- Upright wall of a cover over the right front wheel's fork and brake.
- Datum: wheel axle, x forward, z up; y outward from the cart's side plate.
- Tyre: radius 100, y = 37 to 87.
- Fork: outer face at y = 98; a screw head reaches y = 104 at (-175, 225). Its front edge passes x = -36 at z = 106 and leans back 30°.
- Brake cable: leaves the plate at (-290, 208) and reaches y = 65.
- Top sheet: underside curved at 900 mm radius about (-90, -624).
- Side plate: ends at x = -24 in front and x = -468 behind.
- A doorway leaves 168 mm beside the plate.
- Knocks from rubble and door frames; wet mortar.
- 300 a year.

A box round the fork would catch on door frames. This wall stands 116 mm out beside the fork, then bends through a 600 mm radius and runs out to nothing at the plate's rear edge, so the cart slides past when it backs. Going forward, the square front corner can still catch a frame, as it stands 20 mm beyond the fork, so the cart must be pulled through doorways backwards. Over its own thickness the wall stands out 117.5 mm, which leaves 50 mm to the door frame with the cart in the middle.

It is 1.52 mm DC01, laser-cut flat and rolled. All its curves are about upright lines, so no forming tool is needed. The front corner is a 4 mm bend, and the short front wall closes the cover just behind the axle.

That wall's lower edge keeps 9 mm from both tyre and fork. Along the side the hem drops to about 95 mm above the axle, to cover most of the brake, and lies higher behind it. The upper edge follows the top sheet for a continuous weld.

The model, in CadQuery:

```python
"""Right skirt skin. z = 0 is the floor, 100 below the axle, and outward is -y."""

import cadquery as cq

T_COVER = 1.52
SKIRT_X, SKIRT_TAIL, SKIRT_KNEE, SKIRT_OUT, SKIRT_PLAN_R = -24, -468, -281, 116, 600
SKIRT_R = 900
SKIRT_CENTRE = (-90, -524)
SKIRT_HEM = [(-480, 272), (-445, 247, 25), (-295, 266, 400), (-190, 248, 300), (-38, 193, 12), (-20, 212)]


def skirt_plan():
    """What the skin encloses, seen from above."""
    front = SKIRT_X - T_COVER
    return (
        cq.Workplane("XY")
        .polyline([(SKIRT_TAIL, 0), (front, 0), (front, -SKIRT_OUT), (SKIRT_KNEE, -SKIRT_OUT)])
        .close()
        .extrude(400)
        .edges(cq.selectors.NearestToPointSelector((front, -SKIRT_OUT, 200)))
        .fillet(4)
        .edges(cq.selectors.NearestToPointSelector((SKIRT_KNEE, -SKIRT_OUT, 200)))
        .fillet(SKIRT_PLAN_R)
    )


def skirt_side():
    """Between the hem and the curve of the top, seen from the side."""
    points = [p[:2] for p in SKIRT_HEM] + [(SKIRT_HEM[-1][0], 400), (SKIRT_HEM[0][0], 400)]
    side = cq.Workplane("XZ").polyline(points).close().extrude(2 * SKIRT_OUT, both=True)
    for x, z, radius in (p for p in SKIRT_HEM if len(p) > 2):
        side = side.edges(cq.selectors.NearestToPointSelector((x, 0, z))).fillet(radius)
    top = cq.Workplane("XZ").center(*SKIRT_CENTRE).circle(SKIRT_R).extrude(2 * SKIRT_OUT, both=True)
    return side.intersect(top)


skirt_room = skirt_plan().intersect(skirt_side())

# the upright faces, without the open one at y = 0
walls = [
    face
    for face in skirt_room.faces().vals()
    if abs(face.normalAt().z) < 0.01 and face.normalAt().y < 0.5
]

skin = cq.Workplane("XY")
for wall in walls:
    skin = skin.union(cq.Workplane(obj=cq.Solid.makeSolid(wall.thicken(T_COVER).Shells()[0])))

result = skin
```
